Two tubes carry the lift rotors of our drone, and their front ends are open. Please close them. The tube is 35 mm outside with a 0.8 mm wall, cut square, and nothing else stands inside the last 50 mm.

The cap meets air at up to 25 m/s, so it should be smooth and flush with the tube. It must keep rain out of the tube, where cables run, and survive a knock against a van door. It never has to come off. A propeller sweeps 64 mm above the tube's axis, so stay well below that.

Temperatures run from −20 to 50 °C. With two on each aircraft, we need 300 a year.

At 25 m/s the air presses on this end with less than half a newton, so shape and knocks matter, not strength. I print it in PA12 powder, which is tough and needs no mould for 300 a year.

The outside is half an ellipsoid, 62 mm long and 35 mm across at its base, so it starts flush with the tube and no higher than it. The shell is 2 mm thick at base and nose and open at the back, which lets the powder out.

A spigot 12 mm long enters the tube. The bore is 33.4 mm and the spigot 33.1 mm, which leaves 0.15 mm all round for epoxy. The glue holds the cap and seals the joint in one step. The hollow runs on through the spigot and leaves it a wall of 1 mm or a little more.

The model, in build123d:

```python
"""Boom cap."""

from build123d import *

BOND = 0.15  # epoxy line
BOOM_D, BOOM_WALL = 35, 0.8
BOOM_CAP = 62
CUT = Mode.SUBTRACT


def patch(us, vs, radius=0, mode=Mode.ADD):
    """A rectangle of a sketch, from edge to edge."""
    size = abs(us[1] - us[0]), abs(vs[1] - vs[0])
    with Locations((sum(us) / 2, sum(vs) / 2)):
        if radius:
            RectangleRounded(*size, radius, mode=mode)
        else:
            Rectangle(*size, mode=mode)


with BuildPart() as part:
    with BuildSketch():
        Ellipse(BOOM_CAP, BOOM_D / 2)
        patch((0, BOOM_CAP), (0, BOOM_D), mode=Mode.INTERSECT)
        patch((-12, 0), (0, BOOM_D / 2 - BOOM_WALL - BOND))
        Ellipse(BOOM_CAP - 2, BOOM_D / 2 - 2, mode=CUT)
    revolve(axis=Axis.X)

result = part.part
```
